When a robot vacuum's fan stops, dust must not fall back out of the bin. This flap closes the inlet from inside and is opened by the air alone.

Take the inlet's centre as datum. The inlet is 48 mm wide and 12 mm high, with 5 mm corners, in a flat, nearly upright polycarbonate wall. Air flows inward. The wall is free for fixing above the inlet, up to 17.3 mm, where the foam gasket round the air outlet presses on it. From 8.5 mm up, a filter box stands only 1.9 mm off the wall.

The flap should swing about 70 degrees. The fan gives up to 2,000 Pa, but much less in the economy setting, so the flap should take little of it. It opens and shuts at every clean, in dry dust and grit, and owners rinse the bin. We fit 60,000 a year.

A hinged plate would need a pin and lugs where there is only 1.9 mm of room. A single piece of rubber sheet, 0.5 mm thick, does the job: the top is glued to the wall and the rest hangs over the inlet. EPDM stays supple and doesn't mind rinsing.

The sheet is 51 mm wide, and overlaps the inlet by 1.5 mm at the sides and 1.2 mm below.

Bent across its full width, it would take roughly 270 Pa to hold open, too much at low fan speed. So a slot 41 x 3 mm is cut just above the inlet, leaving two straps 5 mm wide. They bend with a fifth of the force, about 50 Pa. The slot begins 1 mm above the inlet's edge, so the flap still covers it.

Above the slot, a band 3.5 mm high is the glue face. The whole outline is one stroke of a die, with no mould to pay for.

The part in CadQuery (millimetres):

```python
"""Bin flap. Hangs inside the inlet on two straps: the air lifts it, and it falls shut when the fan stops.

Drawn flat, with +y up when fitted; the inlet's centre is at x = -2, y = 28.5.
"""

import cadquery as cq

ROLLER_X = -2.0
THROAT_W = 48.0
THROAT_LOW = 22.5
THROAT_TOP = 34.5
FLAP_T = 0.5
FLAP_ROOT = THROAT_TOP + 1.5

half = THROAT_W / 2 + 1.5
bottom = THROAT_LOW - 1.2
top = FLAP_ROOT + 6

window = (
    cq.Workplane("XY", origin=(ROLLER_X, FLAP_ROOT + 1, 0))
    .rect(2 * half - 10, 3)
    .extrude(FLAP_T)
    .edges("|Z")
    .fillet(1)
)

result = (
    cq.Workplane("XY", origin=(ROLLER_X, (bottom + top) / 2, 0))
    .rect(2 * half, top - bottom)
    .extrude(FLAP_T)
    .edges("|Z")
    .fillet(2)
    .cut(window)
)
```
